This plate closes the top of a welded stand and is the seat for a robot arm. All positions are from its centre, x forward. From below it is welded to a hollow column, 180 mm in x by 260 in y, which is already shut at its lower end. Four ribs, 10 thick, at y = ±86, also meet it and reach x = ±142. The arm's foot, 348 mm square, stands on top. It is held by M16 screws at x = ±142, y = ±142, which reach 17 mm below the foot and are put in from above by one fitter alone. Two pins place it: a 10 mm shank at (110, 154) and an 8 mm shank at (−110, −154). The foot needs a flat seat after welding. The arm tips it with up to 2 kN m. Indoors, oily. 300 a year.

Welding pulls a plate out of flat, so the seat is made last. The blank, 350 mm square with 35 mm corners, is laser cut from 20 mm S235 and welded on. Then its top is faced to 18 mm, and the threads and pin holes are made from that face. They end up true to the seat and not to the welds.

The M16 holes are tapped right through, so no nuts are needed, and 17 mm of screw engages. Tipping loads two screws with 2000 / (2 × 0.284) = 3.5 kN each. The nearest rib's side is 51 mm away: over a strip 100 wide, 3500 × 51 / (100 × 18² / 6) = 33 MPa.

The pin holes are reamed to 10 and 8 mm. A 120 mm hole in the middle vents the column, which would otherwise be welded shut.

CAD program (FreeCAD, mm):

```python
"""Top plate."""

import FreeCAD as App
import Part
from FreeCAD import Vector

TOP_W = 350
TOP_T = 18
TOP_R = 35
FOOT_BOLT = 142
FOOT_DOWELS = [(110, 154), (-110, -154)]  # a round pin and a diamond pin
DIAMOND = (10, 13, 8, 14)  # its head and its shank: diameter and length


def corners(w, h, x=0.0, y=0.0):
    return [(x + i * w / 2, y + j * h / 2) for i, j in ((1, 1), (-1, 1), (-1, -1), (1, -1))]


FOOT_SPOTS = corners(2 * FOOT_BOLT, 2 * FOOT_BOLT)
# spots and diameter; all go through
TOP_HOLES = dict(bolts=(FOOT_SPOTS, 16),
                 dowel=(FOOT_DOWELS[:1], 10),
                 diamond=(FOOT_DOWELS[1:], DIAMOND[2]))

plate = Part.makeBox(TOP_W, TOP_W, TOP_T, Vector(-TOP_W / 2, -TOP_W / 2, 0))
plate = plate.makeFillet(TOP_R, [e for e in plate.Edges if abs(e.Length - TOP_T) < 1e-6])

cutters = [Part.makeCylinder(60, TOP_T + 2, Vector(0, 0, -1))]  # vents the column
for spots, d in TOP_HOLES.values():
    cutters += [Part.makeCylinder(d / 2, TOP_T + 2, Vector(x, y, -1)) for x, y in spots]

result = plate.cut(cutters)
Part.show(result)
```
